- Inside a robot's hollow arm, a cable harness twists as the joint turns. This piece holds it at one point, clear of the casting.
- Fixing: two M4 threads, 14 mm apart, on a ledge 30 mm wide. Datum: midway between them, on the ledge's face; x along the pair, y toward the opening beside the ledge, z outward.
- The ledge ends at y = 9 mm.
- The harness, 26 mm thick, passes through x = 107, y = 93, z = -101 mm. It runs along x, dipping 30° inward.
- It is secured there with a cable tie up to 4 mm wide.
- Pull from twisting: 20 N in any direction.
- Dry, enclosed. One per arm, 120 a year.

The harness point lies deep and off to one side, so the shape is a foot, a slanting rod and a ring in three directions. A mould for that would need slides, which 120 pieces don't repay. Sintered PA12 needs no tool, and its ring has no burrs to chafe the cables.

The rod is 14 mm thick and 155 mm long. With 20 N on the harness, 163 mm away, its root sees 3.3 N m, about 12 MPa. A 10 mm rod would bend nearly four times as far. It leaves the foot beyond the ledge's end, and so passes the casting with about 5 mm of air.

The ring has a 28 mm bore, 2 mm over the harness, and is 12 mm wide. A 5 mm slot opposite the rod lets the tie through its wall. In a 4 mm slot a tie 4 mm wide would have no play, and sintering can leave it 0.2 mm narrower. The foot is 10 mm thick, with two 4.5 mm holes for its M4 x 16 screws, which reach 6 mm into the ledge. At the ledge's end it is a neck 17 mm wide, which the same 20 N bends with 2.7 N m, about 10 MPa. In a foot 5 mm thick that would be about 38 MPa. Sintered PA12 breaks at about 48 MPa, and this pull comes back with every turn of the joint.

The model, in build123d:

```python
"""Upper arm stay. Screwed on a hatch's ledge. The harness is tied in its ring, and so hangs clear of the casting. z = 0 is the hatch's face. The origin is the middle of the opening; the brief's datum, between the screws, lies at y = -93."""

from dataclasses import dataclass
from build123d import *

UPPER_ARM = 950
FOREARM = 750
ARM_OFFSET = 330
J2_SEAT = 188
J3_SEAT = 175
J4_SEAT = 178
J5_SEAT = 98


@dataclass(frozen=True)
class Tail:
    """What sits behind a motor: bearing, brake, encoder and cable sleeve."""

    name: str
    bearing: str
    seat: float  # the bearing's bore
    bearing_d: float
    bore: float  # through the rotor shaft
    flats: float  # across the two that drive the brake's hub
    brake_d: float
    brake_h: float
    brake_circle: float
    brake_screw: tuple  # thread, length
    ring_d: float  # the encoder's code ring
    sleeve_d: float
    sleeve_bore: float
    collar_d: float


@dataclass(frozen=True)
class Drive:
    """One size of joint. z = 0 is the seat of the reducer's flange; the output looks up and the motor hangs below."""

    name: str
    reducer: str
    ratio: int
    flange_d: float
    flange_t: float
    circle: float  # of the flange's screws, and of those in the torque sensor's rim
    screw: tuple  # thread, length, count
    dowel: float
    body_d: float
    depth: float  # of the reducer's body below the seat
    out_z: float
    out_d: float
    out_circle: float
    out_screw: tuple
    pilot_d: float
    bore: float
    in_d: float
    in_circle: float
    in_screw: tuple
    stator_d: float
    stator_bore: float
    rotor_bore: float
    stack: float
    winding: float  # end winding, each side of the stack
    motor_nm: float
    brake_nm: float  # times the ratio it holds the load, and slips before the reducer's peak torque
    socket: tuple  # the motor's: width, height, foot
    carrier_d: float
    carrier_flange: float
    carrier_circle: float
    carrier_screw: tuple
    sensor_t: float
    hub_d: float
    spoke: float
    ring_t: float  # of the cast ring that the screws go into
    thread: float  # depth of their threads
    grams: tuple  # reducer housing, output, input; stack, windings, rotor
    tail: Tail

    stack_front = property(lambda s: -s.depth - 5.5 - s.winding)
    stack_rear = property(lambda s: s.stack_front - s.stack)
    wall_in = property(lambda s: s.stack_rear - s.winding - 3.5)
    wall_out = property(lambda s: s.wall_in - END_WALL)
    socket_z = property(lambda s: (s.stack_rear + s.wall_in) / 2)
    bearing_z = property(lambda s: s.wall_in - 1 - BEARING_WIDE)
    brake_back = property(lambda s: s.wall_out - s.tail.brake_h)
    board_z = property(lambda s: s.brake_back - ENCODER_H - ENCODER_POST)
    clamp_z = property(lambda s: s.board_z - BOARD_T - CLAMP_H)
    sensor_top = property(lambda s: s.out_z + s.sensor_t)
    brake = property(lambda s: s.tail.name + " light" * (s.tail is LARGE_TAIL and s.brake_nm < 10))  # the same frame with fewer springs
    play = property(lambda s: round(s.flange_d / 1800, 2))  # of the reducer and the sensor in their castings: H8 and f7


END_WALL = 12
BEARING_WIDE = 7
ENCODER_H = 9
ENCODER_POST = 3
CLAMP_H = 10
BOARD_T = 1.6
LARGE_SOCKET = (18.3, 6.9, 8)
SMALL_SOCKET = (13.8, 5.4, 6)
LARGE_TAIL = Tail("45", "ball bearing 6809-2RS 45 x 58 x 7", seat=45, bearing_d=58, bore=38, flats=42.5, brake_d=118, brake_h=24, brake_circle=104,
                  brake_screw=(4, 25), ring_d=56, sleeve_d=36, sleeve_bore=31, collar_d=56)
SMALL_TAIL = Tail("25", "ball bearing 6805-2RS 25 x 37 x 7", seat=25, bearing_d=37, bore=21, flats=23.3, brake_d=76, brake_h=20, brake_circle=58,
                  brake_screw=(3, 20), ring_d=40, sleeve_d=19, sleeve_bore=16, collar_d=40)
DRIVE_150 = Drive("150", "cycloidal reducer, hollow unit 214 with input flange, 160 to 1, 1200 N m, bore 44", ratio=160,
                  flange_d=214, flange_t=18, circle=198, screw=(8, 30, 12), dowel=6, body_d=178, depth=42,
                  out_z=42, out_d=150, out_circle=120, out_screw=(10, 30, 12), pilot_d=90, bore=44, in_d=88, in_circle=76, in_screw=(5, 45, 6),
                  stator_d=150, stator_bore=116, rotor_bore=98, stack=25, winding=7.5, motor_nm=9, brake_nm=12, socket=LARGE_SOCKET,
                  carrier_d=158, carrier_flange=177, carrier_circle=168, carrier_screw=(5, 16, 6),
                  sensor_t=16, hub_d=144, spoke=4, ring_t=27, thread=17, grams=(9600, 3640, 760, 900, 480, 650), tail=LARGE_TAIL)  # J1 and J2
DRIVE_115 = Drive("115", "strain wave reducer, hollow unit 45 with input flange, 160 to 1, 402 N m, bore 52", ratio=160,
                  flange_d=190, flange_t=16, circle=176, screw=(6, 25, 12), dowel=5, body_d=160, depth=44,
                  out_z=34, out_d=134, out_circle=100, out_screw=(8, 25, 12), pilot_d=76, bore=52, in_d=70, in_circle=61, in_screw=(4, 45, 6),
                  stator_d=115, stator_bore=87, rotor_bore=72, stack=25, winding=6.5, motor_nm=4.3, brake_nm=4, socket=LARGE_SOCKET,
                  carrier_d=123, carrier_flange=148, carrier_circle=136, carrier_screw=(5, 16, 6),
                  sensor_t=14, hub_d=122, spoke=3, ring_t=21, thread=13, grams=(6900, 2100, 560, 550, 300, 370), tail=LARGE_TAIL)  # J3
DRIVE_85 = Drive("85", "strain wave reducer, hollow unit 32 with input flange, 100 to 1, 137 N m, bore 36", ratio=100,
                 flange_d=142, flange_t=11, circle=130, screw=(5, 20, 8), dowel=4, body_d=115, depth=32,
                 out_z=26, out_d=97, out_circle=72, out_screw=(6, 20, 8), pilot_d=54, bore=36, in_d=50, in_circle=43, in_screw=(3, 40, 4),
                 stator_d=85, stator_bore=63, rotor_bore=51, stack=23, winding=5.5, motor_nm=2.4, brake_nm=2, socket=SMALL_SOCKET,
                 carrier_d=93, carrier_flange=114, carrier_circle=104, carrier_screw=(4, 16, 4),
                 sensor_t=10, hub_d=88, spoke=3, ring_t=19, thread=12, grams=(2990, 890, 260, 310, 160, 190), tail=SMALL_TAIL)  # J4
DRIVE_70 = Drive("70", "strain wave reducer, hollow unit 25 with input flange, 100 to 1, 87 N m, bore 27", ratio=100,
                 flange_d=110, flange_t=9, circle=101, screw=(4, 16, 8), dowel=3, body_d=90, depth=27,
                 out_z=22, out_d=76, out_circle=57, out_screw=(5, 16, 8), pilot_d=42, bore=27, in_d=41, in_circle=33.5, in_screw=(3, 35, 4),
                 stator_d=70, stator_bore=51, rotor_bore=40, stack=18, winding=5, motor_nm=1.25, brake_nm=2, socket=SMALL_SOCKET,
                 carrier_d=76, carrier_flange=89.6, carrier_circle=83, carrier_screw=(3, 12, 4),
                 sensor_t=9, hub_d=69, spoke=2.5, ring_t=15, thread=9, grams=(1400, 420, 180, 170, 95, 110), tail=SMALL_TAIL)  # J5 and J6


@dataclass(frozen=True, eq=False)
class Mouth:
    """Where a link meets a joint. It either seats the reducer, or is a skirt over the reducer's output."""

    drive: Drive
    at: Location  # the drive's frame in the link
    radius: float  # of the skin there
    seat: bool
    band: float = 0  # width of the green seal ring behind a seat
    rise: float = 0


@dataclass(frozen=True, eq=False)
class Hatch:
    """A cover's plane, which looks out of the bend at an angle, and the oval opening in it."""

    corner: tuple
    angle: float
    out: float
    middle: float
    long: float  # half axes of the opening
    wide: float
    earth: bool = True  # a ledge in the opening carries the link's earth screw
    stay: bool = False  # another, across from it, carries a stay for the harness

    @property
    def plane(self):
        way = Vector(1, 0, 0).rotate(Axis.Z, self.angle)
        along = Vector(0, 0, 1).cross(way)
        return Plane(Vector(self.corner) + way * self.out + along * self.middle, x_dir=along, z_dir=way)

    @property
    def ears(self):
        return [(x * round(self.long * 0.7), y * round(self.wide * 0.7)) for x in (-1, 1) for y in (-1, 1)]

    @property
    def earth_screw(self):
        return Pos(0, self.wide - LEDGE_SCREW)

    @property
    def stay_screws(self):
        return [Pos(x, LEDGE_SCREW - self.wide) for x in both(STAY_SCREWS)]

    @property
    def ledge_screws(self):
        """Thread and place of each."""
        return [(5, self.earth_screw)] * self.earth + [(4, at) for at in self.stay_screws] * self.stay


@dataclass(frozen=True, eq=False)
class Link:
    """A hollow casting, drawn with its bends in XY. Rows: x, y of the inner edge; x, y of the outer edge; half the height."""

    rows: tuple
    wall: float
    mouths: tuple
    hatches: tuple


def axis_frame(x, y, way):
    return Plane((x, y, 0), x_dir=(0, 0, 1), z_dir=way).location


UPPER = Link(
    rows=((119, 145, -119, 145, 119), (119, 128, -119, 92, 119), (119, 111, -121, 30, 120), (122, 94, -128, -38, 123), (132, 80, -116, -108, 121),
          (152, 72, -42, -142, 115), (192, 68, 60, -130, 103), (260, 66, 190, -106, 88), (360, 66, 340, -84, 77), (480, 69, 490, -71, 71),
          (600, 73, 630, -65, 70), (710, 77, 770, -66, 73), (780, 80, 885, -76, 82), (818, 84, 990, -88, 97), (838, 93, 1057, -44, 106),
          (844, 108, 1059, 22, 107), (844, 130, 1056, 90, 106), (844, 158, 1056, 158, 106)),
    wall=8,
    mouths=(Mouth(DRIVE_150, axis_frame(0, ARM_OFFSET - J2_SEAT, (0, -1, 0)), 119, seat=False), Mouth(DRIVE_115, axis_frame(UPPER_ARM, ARM_OFFSET - J3_SEAT, (0, -1, 0)), 106, seat=False)),
    hatches=(Hatch((0, 0), 240, 26, middle=23, long=135, wide=101, stay=True), Hatch((UPPER_ARM, 0), 300, 2, middle=1, long=109, wide=82, earth=False)))
FORE = Link(
    rows=((175, 81, 175, -81, 81), (230, 81, 230, -81, 81), (320, 76, 320, -76, 76), (430, 71, 435, -72, 71), (530, 68, 560, -72, 70), (600, 67, 665, -80, 76),
          (645, 67, 735, -94, 83), (668, 69, 800, -92, 86), (678, 77, 836, -36, 83), (682, 86, 827, 25, 74), (682, 95, 818, 68, 68), (682, 104, 818, 104, 68)),
    wall=6,
    mouths=(Mouth(DRIVE_85, axis_frame(J4_SEAT, 0, (1, 0, 0)), 81, seat=False), Mouth(DRIVE_70, axis_frame(FOREARM, J5_SEAT, (0, 1, 0)), 68, seat=True)),
    hatches=(Hatch((FOREARM, 0), 310, 2, middle=-16, long=93, wide=72, stay=True),))
LEDGE_SCREW = 8
STAY_SCREWS, STAY_FOOT, STAY_RING_WIDE, STAY_WALL = 14, 10, 12, 3
STAYS = {"Upper arm stay": (UPPER, (150, 0, 0), 28, 14, (0, 30, 0)),
         "Forearm stay": (FORE, (FOREARM - 72, -52, 0), 18, 8, (-18, 14, 6))}  # link, middle and bore of its ring, its rod, and where that leaves the ledge
CLEAR = {3: 3.4, 4: 4.5, 5: 5.5, 6: 6.6, 8: 9, 10: 11, 12: 13.5, 16: 17.5}
DOWN = (Align.CENTER, Align.CENTER, Align.MAX)


def bored(d, depth):
    """Cuts a hole downward at the current locations."""
    Cylinder(d / 2, depth, align=DOWN, mode=Mode.SUBTRACT)


def both(size):
    """The two places, size apart, either side of the middle."""
    return -size / 2, size / 2


def point(frame, *local):
    return (frame * Pos(*local)).position


def way(frame, local=(0, 0, 1)):
    return point(frame, *local) - frame.position


name = "Upper arm stay"

link, middle, bore, rod, (x, y, z) = STAYS[name]
hatch = link.hatches[0]
eye = Plane(hatch.plane.location.inverse() * Pos(*middle) * Plane.YZ.location)
start = Vector(x, y - hatch.wide, z)
run = eye.from_local_coords((0, -(bore + rod) / 2)) - start
with BuildPart() as stay:
    with BuildSketch():
        with Locations((0, LEDGE_SCREW - hatch.wide)):
            SlotCenterToCenter(STAY_SCREWS, 12)
        SlotCenterPoint((x / 2, (LEDGE_SCREW + 3 + y) / 2 - hatch.wide), (x, y - hatch.wide), rod + 3)
    extrude(amount=STAY_FOOT)
    with Locations(start, start + run):
        Sphere(rod / 2 + 1)
    with BuildSketch(Plane(start, z_dir=run)):
        Circle(rod / 2)
    extrude(amount=run.length)
    with Locations(eye):
        Cylinder(bore / 2 + STAY_WALL, STAY_RING_WIDE)
        Cylinder(bore / 2, 2 * STAY_RING_WIDE, mode=Mode.SUBTRACT)
        with Locations((0, bore / 2)):
            Box(bore / 2, 4 * STAY_WALL, 5, mode=Mode.SUBTRACT)  # the tie's slot, 1 mm wider than the tie
    with Locations(*[at * Pos(0, 0, STAY_FOOT) for at in hatch.stay_screws]):
        bored(CLEAR[4], STAY_FOOT)

result = stay.part
```
